The bare steel rib under a generator set's roof reflects engine noise between two absorbent panels. Please cover it.

Take the rib's underside as height zero and its centreline as the middle. The rib is 100 mm wide with upright sides. At 70 mm up it meets the roof sheet, where its flanges turn outward; the inside of that bend begins 63 mm up. The panels on the roof are 25 mm thick, so their faces are at 45 mm, and their edges stand 72 mm from the middle on both sides.

The rib rests on a ledge at each end. The ledges' inner edges are 2,905 mm apart, and the cover has to fit between them. It is fitted from below once the rib has been welded and coated, and holds up only its own weight. One per set, 300 sets a year.

Three faces of the rib show, so the cover is a U of foam that is pushed up over the rib and glued. It is a constant section, cut to length from a foam channel.

The inside is 100 mm wide to hug the rib. The walls and the floor are 20 mm thick, which brings the outside to 140 mm and leaves 2 mm to the roof panels on each side.

The sides rise 63 mm and stop where the rib's upper bend begins; any higher, and the bend would push them outward. They still overlap the panels' edges by 18 mm, so hardly any of the rib between the ledges faces the engine.

The length is 2,899 mm, 3 mm clear of the ledge at each end.

CAD program (OpenSCAD, mm):

```openscad
// Rib lining. A channel of foam that covers the rib up to the roof's linings.

$fn = 96;

RAIL_T = 2;
LONG_R = 5;
POST_OUT = 1555;
BULKHEAD_X = 1420;
RIB_W = 100;
RIB_H = 70;
RIB_X = [3 - POST_OUT, BULKHEAD_X - 3];
RIB_FOAM = 20;
RIB_CLEAT = [120, 35, 40];  // width, reach and drop of the seats under its ends
RIB_LINING_X = [RIB_X[0] + RIB_CLEAT[1], RIB_X[1] - RIB_CLEAT[1]];

module rib_lining_section() {
    side = RIB_W / 2;
    top = RIB_H - RAIL_T - LONG_R;
    half = [
        [side + RIB_FOAM, -RIB_FOAM],
        [side + RIB_FOAM, top],
        [side, top],
        [side, 0]
    ];
    polygon(concat(half, [for (i = [len(half) - 1 : -1 : 0]) [-half[i][0], half[i][1]]]));
}

module lining() {
    translate([RIB_LINING_X[0], 0, 0])
        rotate([90, 0, 90])
            linear_extrude(height = RIB_LINING_X[1] - RIB_LINING_X[0])
                rib_lining_section();
}

lining();
```
